Exchangeable stylus rods are 8 mm thick and butt against a holder. At that joint the rod needs a wider foot, and the fingers something to hold.

- Datum: the holder's end face, 12 x 13 mm, with a 5 mm socket in its middle.
- The rod's steel stem has a shoulder of 8 mm diameter that starts at this face and is 6 mm long. The 8 mm tube begins behind it. The collar belongs on the shoulder.
- It hangs about 105 mm from the pivot of a balanced arm that presses with some tens of millinewtons, so each gram counts.
- Handled daily, with clean hands.
- Seven in each instrument, 840 a year.

Weight decides the material. In aluminium 6061 this ring weighs 2.0 g; in steel it would be 5.9 g, which the arm's counterweight would have to balance at a lever of 105 mm.

It is 6 mm long, like the shoulder, so both end on the holder's face together. The outside is 15 mm: it reaches past the flats of the 12 x 13 mm end face, so the foot is as wide as the holder allows, where the bare shoulder gives only 8 mm. It also stands 3.5 mm proud of the tube for the fingers.

The bore is 8.1 mm, which leaves 0.05 mm a side for adhesive. A plain ring is turned, drilled and parted from bar in one chucking, then tumbled.

The part in CadQuery (millimetres):

```python
"""Rod collar."""

import cadquery as cq

COLLAR_L = 6
ROD_D = 8


def make_ring(bore, outside, height):
    """A washer, sleeve or tube, standing on z = 0."""
    return cq.Workplane("XY").circle(outside / 2).circle(bore / 2).extrude(height)


result = make_ring(ROD_D + 0.1, 15, COLLAR_L)
```
